Two angular contact bearings, 60 × 95 × 18 mm, sit in one 95 mm bore and carry a robot's arm. This ring keeps their outer rings apart.

- A matching inner spacer, 70 mm outside and 42 mm long, separates the inner rings. The two lengths together set the bearings' preload.
- It may touch only the outer rings, whose side faces begin at 84.5 mm diameter
- Assembly is from above, with the axis upright: lower bearing, both spacers, upper bearing, and the shaft last. Until the shaft enters, nothing else holds the loose inner spacer on centre.
- The inner spacer turns with the shaft and must then run free
- Up to 15 kN along the axis: a cap with six M4 screws, at about 2.5 kN each, clamps the outer rings and this ring against a shoulder in the bore
- Air side of a vacuum seal, greased, no rust
- 150 a year

Preload depends on the difference between two lengths, so this ring and its inner partner are ground to one length, 42 mm. Turning gives the rest of the form, in 304, which does not rust beside the grease.

The outside is 94.9 mm, a slip fit in the 95 mm bore. The 86 mm bore keeps the ends on the outer rings only. With its edges broken, each end face has 980 mm², so 15 kN gives 15 MPa, where 304 yields at about 205.

The loose inner spacer needs a guide during assembly. A rib 6 mm wide stands inward at mid-length, down to 71 mm. It keeps the 70 mm spacer within 0.5 mm of centre, near enough for the shaft to find it. Once the shaft has centred the spacer, the same 0.5 mm lets it turn without touching. The rib is at the middle, so the ring can go in either way up.

CAD program (build123d, mm):

```python
"""Main outer spacer."""

import math
from build123d import *

EDGE = 0.5  # chamfer and lead-in


def tube(bore, outside, length):
    return [(bore, 0), (outside, 0), (outside, length), (bore, length)]


MAIN_BEARING, MAIN_SPACING = (60, 95, 18), 42  # 7012
MAIN_LAND = 70
MAIN_SHOULDER = 86
RIB_W, RIB_PLAY = 6, 1  # a rib in the outer spacer keeps the inner one in line until the shaft has entered it
MAIN_RIB = ((MAIN_SPACING + RIB_W) / 2, (MAIN_SPACING - RIB_W) / 2)
MAIN_OUTER_SPACER = tube(MAIN_SHOULDER, MAIN_BEARING[1] - 0.1, MAIN_SPACING) + [
    (MAIN_SHOULDER, MAIN_RIB[0]), (MAIN_LAND + RIB_PLAY, MAIN_RIB[0]), (MAIN_LAND + RIB_PLAY, MAIN_RIB[1]), (MAIN_SHOULDER, MAIN_RIB[1])]


def chamfered(profile):
    """A turned profile as radius, height, with its square outside corners broken wherever both faces are long enough."""
    points, out = [(d / 2, z) for d, z in profile], []
    for a, b, c in zip(points[-1:] + points, points, points[1:] + points[:1]):
        before, after = math.dist(a, b), math.dist(b, c)
        convex = (b[0] - a[0]) * (c[1] - b[1]) - (b[1] - a[1]) * (c[0] - b[0]) > 0
        square = (a[0] == b[0] or a[1] == b[1]) and (b[0] == c[0] or b[1] == c[1])
        if convex and square and b[0] > 0 and min(before, after) > 3.2 * EDGE:
            out += [tuple(q + (p - q) * EDGE / length for p, q in zip(end, b)) for end, length in ((a, before), (c, after))]
        else:
            out.append(b)
    return out


def section(profile, broken=True):
    """The half section of a round piece, to be revolved."""
    with BuildSketch(Plane.XZ) as half:
        Polygon(*(chamfered(profile) if broken else [(d / 2, z) for d, z in profile]), align=None)
    return half.sketch


profile = MAIN_OUTER_SPACER

with BuildPart() as piece:
    revolve(section(profile), Axis.Z)

result = piece.part
```
